Please design the vessel of a clear glass laboratory bottle for 80 ml samples, with 10% air space. We need 2,000,000 a year at €0.20 each.

Heights are measured down from the rim. A 28-400 lined cap screws on: thread crest 27.4 mm, neck wall 25 mm, pitch 4.23 mm right hand, ridge 1.2 mm high starting at 1.2 mm, at least one turn. Its skirt reaches 10.2 mm, and its liner needs a flat land. A 16 mm nozzle enters the mouth, with air escaping past it.

The vessel stands on a bench, must not tip at 20°, and fits a carton cell 52 mm square and 105 mm high. Empty, it weighs 100 g at most. It drains upside down, up to 10° off vertical.

Loads: 1000 N down on the rim, 2.4 N m from the cap, and a sudden 35 °C chill. Contents are water, ethanol, bleach and dilute acids.

The price rules out borosilicate, so this is soda-lime glass, blown from one gob and annealed. The chill then forbids sharp corners and sudden changes of wall.

A 47 mm round body, 92.5 mm high with a 2.3 mm wall, holds about 95 ml to the brim and weighs 85 g. The 15 mm domed shoulder blends into the neck and drains from 153° of tilt.

The 20 mm bore gives the nozzle 2 mm all round and leaves a 0.9 mm flat land between rounded edges. The thread is a round ridge with blended roots and ends that fade over 30°, so it releases from a split neck ring. A bead 12.5 mm below the rim clears the cap and gives the take-out tongs a hold.

The base is 4.5 mm thick and hollowed by 1.2 mm, so the bottle stands on an outer ring and not on a bulging middle. Sixty shallow flutes cut that ring's contact with the conveyor while the glass is hot.

CAD program (CadQuery, mm):

```python
"""Bottle. Z runs up from the standing ring; the rim, from which the brief measures down, is at HEIGHT."""

from math import acos, asin, atan2, cos, hypot, radians, sin, sqrt
import cadquery as cq

HEIGHT = 92.5
BODY_D = 47
WALL = 2.3
SHOULDER_Z = 57.5
SHOULDER_R = 15
NECK_BLEND_R = 5.5
HEEL_R = 4.5
BASE = 4.5  # even thickness: the floor follows the push-up
FLOOR_R = 4
PUSH_UP_D = 35
PUSH_UP = 1.2  # depth of the hollow under the base
FLOOR_Z = PUSH_UP + BASE
RING_DS = (10, 19)  # concentric ripples of the bottom plate
RING_HEIGHT = 0.3
RING_R = 1  # their crests; the roots blend at one wall
STIPPLES = 60  # round flutes across the standing ring; the bottle stands on the ribs between them
STIPPLE_R = 1.5
STIPPLE_DEPTH = 0.2
THREAD_D = 27.4  # T
NECK_D = 25  # E
BORE_D = 20  # I
THREAD_DROP = 1.2  # S, from the sealing land to the thread
PITCH = 25.4 / 6
RIDGE_R = 1.25
ROOT_R = 0.4  # blend from the ridge into the neck
TURNS = 1.8
START_ANGLE = 100
RUNOUT_ANGLE = 30  # both ends of the ridge fade into the neck
RIM_R = 0.8
THREAD_TOP = HEIGHT - THREAD_DROP
THREAD_BOTTOM = THREAD_TOP - TURNS * PITCH - 2 * RIDGE_R
BEAD_D = 28.6
BEAD_R = 1.7
BEAD_Z = HEIGHT - 14.2
BEAD_BLEND_R = 0.6

HOLLOW_R = ((PUSH_UP_D / 2) ** 2 + PUSH_UP**2) / (2 * PUSH_UP)
HOLLOW_ANGLE = asin(PUSH_UP_D / 2 / HOLLOW_R)


def shoulder(body_d, neck_d):
    """The dome and its blend into the neck; the inside is concentric with the outside."""
    centre = cq.Vector(BODY_D / 2 - SHOULDER_R, SHOULDER_Z)
    reach = NECK_D / 2 + NECK_BLEND_R - centre.x
    rise = sqrt((SHOULDER_R + NECK_BLEND_R) ** 2 - reach**2)
    turn = centre + cq.Vector(reach, rise).normalized() * (body_d / 2 - centre.x)
    start = cq.Vector(body_d / 2, SHOULDER_Z)
    end = cq.Vector(neck_d / 2, SHOULDER_Z + rise)
    dome = cq.Edge.makeTangentArc(start, cq.Vector(0, 1), turn)
    blend = cq.Edge.makeTangentArc(turn, dome.tangentAt(1), end)
    return start, dome.positionAt(0.5), turn, blend.positionAt(0.5), end


def hollow(angle):
    """Point of the push-up, by the angle from the axis."""
    return HOLLOW_R * sin(angle), PUSH_UP - HOLLOW_R * (1 - cos(angle))


def wall():
    """Half section of the bottle, without the thread."""
    # Push-up with its ripples
    outline = cq.Workplane("XY").moveTo(0, PUSH_UP)
    angle = 0
    for d in RING_DS:
        x, y = hollow(HOLLOW_ANGLE * d / PUSH_UP_D)
        y += RING_R - RING_HEIGHT
        rise = y - PUSH_UP + HOLLOW_R
        reach = hypot(x, rise)
        middle = atan2(x, rise)
        half = acos((HOLLOW_R**2 + reach**2 - RING_R**2) / (2 * HOLLOW_R * reach))
        outline = (
            outline.threePointArc(hollow((angle + middle - half) / 2), hollow(middle - half))
            .threePointArc((x, y - RING_R), hollow(middle + half))
        )
        angle = middle + half

    inner_d = BODY_D - 2 * WALL
    floor_edge = (inner_d / 2, FLOOR_Z - PUSH_UP * (inner_d / PUSH_UP_D) ** 2)
    floor = cq.Edge.makeTangentArc(cq.Vector(0, FLOOR_Z), cq.Vector(1, 0), cq.Vector(*floor_edge))
    outer = shoulder(BODY_D, NECK_D)
    inner = shoulder(inner_d, BORE_D)
    bead = sqrt(BEAD_R**2 - (BEAD_D / 2 - BEAD_R - NECK_D / 2) ** 2)
    outline = (
        outline.threePointArc(hollow((angle + HOLLOW_ANGLE) / 2), (PUSH_UP_D / 2, 0))
        .lineTo(BODY_D / 2, 0)
        .lineTo(BODY_D / 2, SHOULDER_Z)
        .threePointArc(outer[1], outer[2])
        .threePointArc(outer[3], outer[4])
        .lineTo(NECK_D / 2, BEAD_Z - bead)
        .threePointArc((BEAD_D / 2, BEAD_Z), (NECK_D / 2, BEAD_Z + bead))
        .lineTo(NECK_D / 2, HEIGHT)
        .lineTo(BORE_D / 2, HEIGHT)
        .lineTo(inner[4].x, inner[4].y)
        .threePointArc(inner[3], inner[2])
        .threePointArc(inner[1], inner[0])
        .lineTo(*floor_edge)
        .threePointArc(floor.positionAt(0.5), (0, FLOOR_Z))
        .close()
    )

    underside = cq.selectors.BoxSelector((1, -1, -1), (PUSH_UP_D / 2 + 1, HEEL_R / 2, 1))
    roots = cq.selectors.BoxSelector(
        (NECK_D / 2 - 1, BEAD_Z - BEAD_R, -1), (NECK_D / 2 + 1, BEAD_Z + BEAD_R, 1)
    )
    return (
        cq.Sketch()
        .face(outline.val())
        .vertices(underside)
        .fillet(WALL)  # the ripples' roots and the push-up's edge
        .reset()
        .vertices(cq.selectors.NearestToPointSelector((BODY_D / 2, 0, 0)))
        .fillet(HEEL_R)
        .reset()
        .vertices(cq.selectors.NearestToPointSelector((*floor_edge, 0)))
        .fillet(FLOOR_R)
        .reset()
        .vertices(">Y")
        .fillet(RIM_R)
        .reset()
        .vertices(roots)
        .fillet(BEAD_BLEND_R)
        .reset()
    )


bottle = cq.Workplane("XZ").placeSketch(wall()).revolve(360, (0, 0, 0), (0, 1, 0))

# Round right-hand thread with a run-out at each end and blended roots
helix = cq.Wire.makeHelix(PITCH, TURNS * PITCH, THREAD_D / 2 - RIDGE_R).Edges()[0]
helix = helix.moved(
    cq.Location((0, 0, THREAD_BOTTOM + RIDGE_R), (0, 0, 1), START_ANGLE - 360 * TURNS)
)
edges = [helix]
for end, way in ((0, -1), (1, 1)):
    start = helix.positionAt(end)
    angle = atan2(start.y, start.x) + radians(way * RUNOUT_ANGLE)
    sunk_r = NECK_D / 2 - RIDGE_R
    tip = cq.Vector(sunk_r * cos(angle), sunk_r * sin(angle), start.z)
    edges.append(cq.Edge.makeTangentArc(start, helix.tangentAt(end) * way, tip))
path = cq.Wire.assembleEdges(edges)
thread = (
    cq.Workplane(cq.Plane(origin=path.positionAt(0), normal=path.tangentAt(0)))
    .circle(RIDGE_R)
    .sweep(path, transition="transformed")
)


def is_root(edge):
    """Whether the edge is where the ridge meets the neck."""
    middle = edge.positionAt(0.5)
    return edge.geomType() == "BSPLINE" and abs(hypot(middle.x, middle.y) - NECK_D / 2) < 0.01


bottle = bottle.union(thread).edges().filter(is_root).fillet(ROOT_R)

# Stippling, which runs out in the push-up and in the heel
flute = cq.Workplane("YZ").workplane(offset=-HEEL_R).circle(STIPPLE_R).extrude(2 * HEEL_R).val()
flutes = (
    cq.Workplane("XY", origin=(0, 0, STIPPLE_DEPTH - STIPPLE_R))
    .polarArray(BODY_D / 2 - HEEL_R, 0, 360, STIPPLES)
    .eachpoint(lambda loc: flute.moved(loc), True)
)

result = bottle.cut(flutes)
```
